Trips the limit and home switches of a gantry's cross axis, at the end where the motor is in the way.

- Fixed to the carriage's flat rear face by two M3 screws 12 mm apart, 60 pieces a year. Datum: midway between them; "inward" is away from the motor's end of the axis.
- A 3 mm steel tie bar, 9.5 mm high, lies on top under the same screws.
- With the carriage on its buffer, the motor reaches 15.5 mm inward of the datum. Its top is 8.5 mm below the screws, and its side 2 mm off the mounting plane. Its plugs reach 10 mm further inward, 4 mm off that plane.
- Two inductive switches, range 2 mm on steel, faces 1 mm behind the mounting plane, 15 to 42 mm below the screws. The home switch is 20 mm further inward than the limit switch.
- Home must trip first and stay covered until the limit trips.
- At the limit's trip point its middle is 22 mm inward of the datum.
- Further inward the part passes a box. Its back is 4 mm off the mounting plane, from 7 mm below the screws down, and its feet cross that plane from 25 mm below the screws down.

A blade straight below the screws would run only 0.8 mm from the motor's side. So the part is an L: a strap along the carriage, then a blade that hangs from 22 to 42 mm inward. On the buffer the blade is still 6.5 mm clear of the motor's end and 2.8 mm off its plugs, and the strap, which ends 5 mm below the screws, passes 3.5 mm above the motor.

The blade's 20 mm width equals the distance between the switches. Its leading edge reaches the limit switch just as its trailing edge comes to the middle of the home switch, so home stays covered until then. It hangs 24 mm below the screws, which leaves 1 mm above the box's feet, and overlaps the switches by 9 mm.

The strap is 9.5 mm high like the tie bar, which clamps it flat. DC01 sheet, 1.21 mm, laser-cut and zinc plated, gives the switches steel to sense.

The part in build123d (millimetres):

```python
"""Offset flag, lying flat: origin at the datum on the carriage's face, x inward, y up, z away from the carriage.

FLAG_Z, TIE_Z and FLAG_SCREW[1] are heights above a level 46 mm below the screws.
"""

from build123d import *

CLEAR = {2.5: 2.9, 3: 3.4, 4: 4.5, 5: 5.5, 6: 6.6}
FLAG_Z = (22, 50.5)
FLAG_T = 1.21
FLAG_R = 2
FLAG_SCREW = (6, 46)
BLADE = (22, 42)  # the blade hangs so far inward of the datum, clear of the motor
TIE_Z = (41, FLAG_Z[1])
TIE_END = 12
OFFSET_FLAG = [(x, z - FLAG_SCREW[1]) for x, z in ((-TIE_END, TIE_Z[0]), (BLADE[0], TIE_Z[0]), (BLADE[0], FLAG_Z[0]), (BLADE[1], FLAG_Z[0]), (BLADE[1], FLAG_Z[1]), (-TIE_END, FLAG_Z[1]))]

with BuildPart() as flag:
    with BuildSketch() as sketch:
        Polygon(*OFFSET_FLAG, align=None)
        fillet(sketch.vertices(), FLAG_R)
        with GridLocations(2 * FLAG_SCREW[0], 0, 2, 1):
            Circle(CLEAR[3] / 2, mode=Mode.SUBTRACT)
    extrude(amount=FLAG_T)

result = flag.part
```
